Pupils push this arm by thumb onto a micro servo's output and hook 0.8 mm wire links into it, at several distances and at least 15 mm out. The output spline is 4.8 mm across with 21 V grooves, 0.22 mm deep and 0.5 mm wide; taking its tip as z = 0, the servo's housing lies at z -3.2 mm, nothing may rise above z +3.9, and a 2 mm self-tapping screw with a head under 4.7 mm goes down the axis. It passes 0.157 N m at stall, is fitted and pulled off many times in dry rooms, and is needed 200,000 times a year.

Nylon suits a part that is pushed on and off: it is tough and gives a little. The socket is 0.05 mm smaller than the spline and 2.3 mm deep, with a lead-in. Its teeth carry the torque, and the hub ends 0.9 mm above the housing.

Four arms offer a choice of throws. One long arm has seven holes out to 17 mm, the other six out to 15 mm, and the short arms two each, all at 2 mm pitch. The root of a short arm, 4 mm wide and 1.4 mm thick, is loaded most: a stall pulls its outer hole with 0.157 / 0.0066 = 24 N, which makes about 24 MPa there. Nylon bears that.

The screw head sinks into a recess 1 mm deep over a 0.8 mm web. The horn is injection moulded and parted under the arms, so a plain core forms hub and socket.

CAD program (FreeCAD, mm):

```python
"""Cross horn. Two tapered arms of unequal length and two short ones, on a hub that is pushed onto the spline.

Here z = 0 is the hub's open lower end; the spline's tip, the brief's z = 0, comes to z = 2.3.
"""

import math
import FreeCAD as App
import Part
from FreeCAD import Vector

BORE_CHAMFER = 0.2
SPLINE_D = 4.8
SPLINE_TEETH = 21
SPLINE_GROOVE_DEPTH, SPLINE_GROOVE_W, SPLINE_PRESS = 0.22, 0.5, 0.05
HORN_HUB_D, HORN_ARM_T, HORN_TIP_D, HORN_EDGE_R = 7.0, 1.4, 4.0, 0.15
HORN_SOCKET_DEPTH, HORN_WEB, HORN_RECESS_D, HORN_RECESS_DEPTH, HORN_SCREW_HOLE_D = 2.3, 0.8, 4.7, 1.0, 2.5
HORN_HOLE_D, HORN_HOLE_PITCH, LONG_FIRST_HOLE, SHORT_FIRST_HOLE = 1.0, 2.0, 5.0, 4.6
LONG_HOLES, SHORT_HOLES = {1: 7, -1: 6}, 2
HORN_H = HORN_SOCKET_DEPTH + HORN_WEB + HORN_RECESS_DEPTH
SIDES = (-1, 1)


def polar(radius, radians):
    return radius * math.cos(radians), radius * math.sin(radians)


def spline_grooves(diameter, height):
    """The V grooves round a spline of that diameter."""
    depth, half = SPLINE_GROOVE_DEPTH, SPLINE_GROOVE_W / 2
    r = diameter / 2
    points = [Vector(r - depth, 0, 0), Vector(r + depth / 4, -1.25 * half, 0), Vector(r + depth / 4, 1.25 * half, 0)]
    groove = Part.Face(Part.makePolygon(points + points[:1])).extrude(Vector(0, 0, height))
    return [groove.rotated(Vector(0, 0, 0), Vector(0, 0, 1), k * 360 / SPLINE_TEETH) for k in range(SPLINE_TEETH)]


hub_r, tip_r = HORN_HUB_D / 2, HORN_TIP_D / 2
arm_z = HORN_H - HORN_ARM_T
long_holes = {side: [side * (LONG_FIRST_HOLE + k * HORN_HOLE_PITCH) for k in range(count)] for side, count in LONG_HOLES.items()}
short_holes = [side * (SHORT_FIRST_HOLE + k * HORN_HOLE_PITCH) for side in SIDES for k in range(SHORT_HOLES)]

arms = []
for side, holes in long_holes.items():
    lean = math.acos((hub_r - tip_r) / abs(holes[-1]))
    (root_x, root_y), (tip_x, tip_y) = polar(hub_r, lean), polar(tip_r, lean)
    tip_start = Vector(holes[-1] + side * tip_x, tip_y, arm_z)
    tip_end = Vector(holes[-1] + side * tip_x, -tip_y, arm_z)
    sides = Part.makePolygon([tip_start, Vector(side * root_x, root_y, arm_z), Vector(side * root_x, -root_y, arm_z), tip_end])
    tip = Part.Arc(tip_end, Vector(holes[-1] + side * tip_r, 0, arm_z), tip_start).toShape()
    arms.append(Part.Face(Part.Wire(sides.Edges + [tip])).extrude(Vector(0, 0, HORN_ARM_T)))

end_y = short_holes[-1]
a, b = Vector(tip_r, -end_y, arm_z), Vector(tip_r, end_y, arm_z)
c, d = Vector(-tip_r, end_y, arm_z), Vector(-tip_r, -end_y, arm_z)
slot = Part.Wire([
    Part.LineSegment(a, b).toShape(),
    Part.Arc(b, Vector(0, end_y + tip_r, arm_z), c).toShape(),
    Part.LineSegment(c, d).toShape(),
    Part.Arc(d, Vector(0, -end_y - tip_r, arm_z), a).toShape(),
])
short_arms = Part.Face(slot).extrude(Vector(0, 0, HORN_ARM_T))

horn = short_arms.multiFuse(arms).removeSplitter()
horn = horn.makeFillet(HORN_EDGE_R, [e for e in horn.Edges if e.CenterOfMass.z > HORN_H - 0.01])
horn = horn.fuse(Part.makeCylinder(hub_r - HORN_EDGE_R / 3, arm_z)).removeSplitter()

socket = Part.makeCylinder((SPLINE_D - SPLINE_PRESS) / 2, HORN_SOCKET_DEPTH)
socket = socket.cut(spline_grooves(SPLINE_D - SPLINE_PRESS, HORN_SOCKET_DEPTH))
horn = horn.cut(socket)
horn = horn.cut(Part.makeCone(SPLINE_D / 2 + BORE_CHAMFER / 2, SPLINE_D / 2 - 2 * BORE_CHAMFER, 2.5 * BORE_CHAMFER))

horn = horn.cut(Part.makeCylinder(HORN_RECESS_D / 2, HORN_RECESS_DEPTH, Vector(0, 0, HORN_H - HORN_RECESS_DEPTH)))
horn = horn.cut(Part.makeCylinder(HORN_SCREW_HOLE_D / 2, HORN_H))
hole_places = [(x, 0) for holes in long_holes.values() for x in holes] + [(0, y) for y in short_holes]
horn = horn.cut([Part.makeCylinder(HORN_HOLE_D / 2, HORN_ARM_T, Vector(x, y, arm_z)) for x, y in hole_places])

result = horn.removeSplitter()
Part.show(result)
```
